Three posts carry the dock plate of a purge station, on which a 9 kg wafer pod is set down; the rear one gets the most of it, 35 N. Each stands on a 12 mm aluminium beam over a 3 mm deck, both with a 6.6 mm hole on the post's axis, and the plate's underside lies 131.5 mm above the beam but must be able to go 2 mm lower. For levelling from above, two M5 set screws in the plate press on the post's top, 10 mm either side of its axis, and an M5 screw on the axis pulls the plate down, reaching 8 to 10 mm into the post; with 40 stations a year, 120 posts are needed.

Levelling sets this post's sizes, because the load hardly counts: 35 N on 616 mm² is under 0.1 MPa. It is a plain cylinder of 6061-T6, turned and anodised.

- **Length, 129.5 mm:** this leaves a 2 mm gap under the plate, just what the plate needs to go down.
- **Diameter, 28 mm:** the set screws reach 12.5 mm from the axis, so each stands fully on the top face with 1.5 mm to spare.
- **Top thread, M5, 12 mm deep:** the pulling screw still has 2 mm of thread left when the plate is at its lowest.
- **Foot thread, M6, 18 mm deep:** a 30 mm screw from below passes 15 mm of deck and beam and holds in the other 15 mm. It clamps post, beam and deck together, and nobody has to reach it again for levelling.

The model, in build123d:

```python
"""Dock post."""

import math
from build123d import *

SHEET = 1.5
BODY_TOP = 744
DECK_BEAM_T = 12
DECK_T = 3
HEAD_LOW = BODY_TOP + DECK_T
DATUM = 900
PLATE_T = 8
PLATE_LOW = DATUM - SHEET - PLATE_T
POST_D = 28
POST_TAP_L = 12
POST_FOOT_TAP_L = 18
POST_GAP = 2
POST_L = PLATE_LOW - POST_GAP - HEAD_LOW - DECK_BEAM_T
PITCH = {3: 0.5, 4: 0.7, 5: 0.8, 6: 1, 16: 2}
TAP_RUN_OUT = 3
DRILL_ANGLE = 140
UP = (0, 0, 1)
DOWN = (0, 0, -1)
CUT, ON_BASE = Mode.SUBTRACT, (Align.CENTER, Align.CENTER, Align.MIN)


def rod(d, length, start=(0, 0, 0), way=UP, mode=Mode.ADD):
    with Locations(Plane(start, z_dir=way)):
        Cylinder(d / 2, length, align=ON_BASE, mode=mode)


def drill(d, depth, starts, way=UP):
    with Locations(*[Plane(Vector(start), z_dir=way) for start in starts]):
        Cylinder(d / 2, depth, align=ON_BASE, mode=CUT)


def turned(profile, start=(0, 0, 0), way=UP, mode=Mode.ADD):
    """Revolves a profile of (radius, height) about the axis through start."""
    across = Plane(start, z_dir=way).x_dir
    with BuildSketch(Plane(start, across, across.cross(Vector(way)))) as outline:
        Polygon(*profile, align=None)
    revolve(outline.sketch, Axis(start, way), mode=mode)


def tap_drill(d, pitch=None):
    return round(d - (pitch or PITCH[d]), 1)


def drill_point(d):
    return d / 2 / math.tan(math.radians(DRILL_ANGLE / 2))


def blind_hole(d, depth, starts, way=UP):
    for start in starts:
        turned([(0, 0), (d / 2, 0), (d / 2, depth), (0, depth + drill_point(d))], Vector(start), way, CUT)


def tapped_hole(d, depth, starts, way=UP, pitch=None):
    blind_hole(tap_drill(d, pitch), depth + TAP_RUN_OUT * (pitch or PITCH[d]), starts, way)
    drill(d, depth, starts, way)


with BuildPart() as post:
    rod(POST_D, POST_L)
    tapped_hole(6, POST_FOOT_TAP_L, [(0, 0, 0)])
    tapped_hole(5, POST_TAP_L, [(0, 0, POST_L)], DOWN)

result = post.part
```
